- Takes the tether's pull from its anchor to a link on the crawler, and turns the tether's uncut lead upward, out of the pull's line.
- Datum: the axis of the link's 8 mm cross pin, which is 22 mm long.
- Link: 12 mm thick, 16 mm high, ending 8 mm behind the pin.
- Anchor: a spigot 20 mm across and 18 mm long with an O-ring, then a 24 mm flange. A cap nut, M27 x 1.5, holds the flange.
- Lead: 7.5 mm across. It leaves through a short M12 x 1.5 gland, 15 mm across flats.
- The room round the cores is filled with gel after assembly.
- When the tail stands upright, a knob beside it reaches within 13.5 mm of the head's axis, up to 4.5 mm ahead of the pin.
- 1,000 N; submerged in sewage.
- 150 a year.

One piece has to be clevis, seal housing and elbow, so I turn it from stainless 303 bar and mill the rest. The front is 22 mm across: at the body's 30 mm it would hit the knob when the tail is up.

A slot 12.1 mm wide takes the link. The cheeks left beside the pin's hole have about 53 mm² between them, so 1,000 N gives 19 MPa.

From behind, a 20 mm bore takes the anchor's spigot. It narrows to 17 mm, which gives the lead room to curve upward, and ends 3 mm short of the slot, so the room stays closed. The rear carries the M27 thread for the cap nut.

A flat on top, 12.5 mm above the axis, seats the gland 18 mm behind the pin. Behind it an M3 hole takes the gel, and another in the side lets the air out.

The model, in FreeCAD:

```python
"""Tether head. x runs to the rear, z up; the link pin's axis, the datum, is at x = 242, z = 0."""

import FreeCAD as App
import Part
from FreeCAD import Vector

DOWN = Vector(0, 0, -1)
REAR = Vector(1, 0, 0)
LEFT = Vector(0, -1, 0)
RIGHT = Vector(0, 1, 0)
PIN_D = 8
LINK_PIN_X = 242
LINK_T = 12
TETHER_HEAD_X, BARREL_X, LEAD_X = (234, 318), 284, 260
FLAT_Z, FILL_X, VENT_Y = 12.5, 273, -14.3
HEAD_BORE = 17  # the jacketed lead is drawn from it out of the gland's hole on a radius of three diameters
ANCHOR_X = (278, 299)
ANCHOR_D = 20
SPIGOT_X = 296


def half_section(profile):
    """A face from (diameter, length) corners; a third number chamfers the corner."""
    points, corners = [Vector(c[1], 0, c[0] / 2) for c in profile], []
    for k, (point, corner) in enumerate(zip(points, profile)):
        neighbours = points[k - 1], points[(k + 1) % len(points)]
        corners += [point + (n - point).normalize() * corner[2] for n in neighbours] if len(corner) > 2 else [point]
    return Part.Face(Part.makePolygon(corners + corners[:1]))


def turned(*profile):
    return half_section(profile).revolve(Vector(0, 0, 0), REAR, 360)


def drilled(point, way, d, depth):
    return Part.makeCylinder(d / 2, depth, Vector(*point), way)


front = TETHER_HEAD_X[0]
body = turned((0, front), (22, front, 1.5), (22, LEAD_X - 9), (30, LEAD_X - 9, 1), (30, BARREL_X), (24.8, BARREL_X), (24.8, BARREL_X + 2.5), (27, BARREL_X + 2.5), (27, SPIGOT_X, 0.9),
              (ANCHOR_D, SPIGOT_X, 0.7), (ANCHOR_D, ANCHOR_X[0] - 0.5), (HEAD_BORE, ANCHOR_X[0] - 0.5), (HEAD_BORE, LEAD_X - 7), (0, LEAD_X - 7))  # M27 x 1.5
cuts = [
    Part.makeBox(BARREL_X - front, 40, 20 - FLAT_Z, Vector(front, -20, FLAT_Z)),
    Part.makeBox(LINK_PIN_X + 8.05 - front, LINK_T + 0.1, 40, Vector(front, -LINK_T / 2 - 0.05, -20)),
    drilled((LINK_PIN_X, -12, 0), RIGHT, PIN_D, 24),
    drilled((LEAD_X, 0, FLAT_Z), DOWN, 12, 10),  # M12 x 1.5
    drilled((FILL_X, 0, FLAT_Z), DOWN, 3, 7),  # M3: the room round the cores is filled with gel here, and vents at the side
    drilled((FILL_X, VENT_Y, 0), LEFT, 6, 2),
    drilled((FILL_X, VENT_Y, 0), RIGHT, 3, 8),  # M3
]
for tool in cuts:
    body = body.cut(tool)

result = body.removeSplitter()
Part.show(result)
```
